Two sensor leads, each 1.2 mm thick, pass side by side through an aluminium bracket at the ankle of an exoskeleton and swing with every step, so they need protection from the metal. The bracket is 8 mm thick; its slot is 7 mm wide and follows an arc of 19 mm radius about the ankle's axis, with its end centres 30 degrees to each side of the middle. The leads swing from 10 degrees on one side to 30 on the other, mirrored between left and right feet, in a covered but dusty place, and the yearly need is 100.

What rubs here is the slot's edge, so the liner covers the slot's whole wall over the full 8 mm of the plate. It is a closed, curved sleeve, printed in PA12 and tumbled smooth, because the surface left by the powder would wear the leads.

The outside is 6.7 mm wide, which leaves 0.15 mm on each side for glue. A wall of 1 mm leaves a way of 4.7 mm, against 2.4 mm for both leads side by side.

The arc runs 30 degrees to both sides, although one foot uses 30 on only one of them. That way the same piece fits left and right.

The model, in OpenSCAD:

```openscad
// Ankle cable liner. Lines the slot along which the ankle's leads swing

$fn = 180;

BRACKET_Z = 53;
BRACKET_T = 8;
CAP_Z = BRACKET_Z + BRACKET_T;
LINER_R = 19;
LINER_SPAN = 30;
LINER_W = 7;
LINER_WALL = 1;
eps = 0.01;

function polar(r, degrees) = [r * cos(degrees), r * sin(degrees)];

// Points along an arc, without its last point, so that arcs can be chained.
function arc(r, start, end, centre = [0, 0]) =
    let (n = ceil(abs(end - start) * $fn / 360))
    [for (i = [0 : n - 1]) centre + polar(r, start + (end - start) * i / n)];

module arc_slot(radius, start, end, width) {
    polygon(concat(
        arc(radius + width / 2, start, end),
        arc(width / 2, end, end + 180, polar(radius, end)),
        arc(radius - width / 2, end, start),
        arc(width / 2, start + 180, start + 360, polar(radius, start))
    ));
}

// Extrudes a sketch from z0 to z1.
module prism(z0, z1) {
    translate([0, 0, z0])
        linear_extrude(height = z1 - z0)
            children();
}

module ankle_cable_slot(width) {
    arc_slot(LINER_R, 90 - LINER_SPAN, 90 + LINER_SPAN, width);
}

module liner() {
    difference() {
        prism(BRACKET_Z, CAP_Z)
            ankle_cable_slot(LINER_W - 0.3);
        prism(BRACKET_Z - eps, CAP_Z + eps)
            ankle_cable_slot(LINER_W - 0.3 - 2 * LINER_WALL);
    }
}

liner();
```
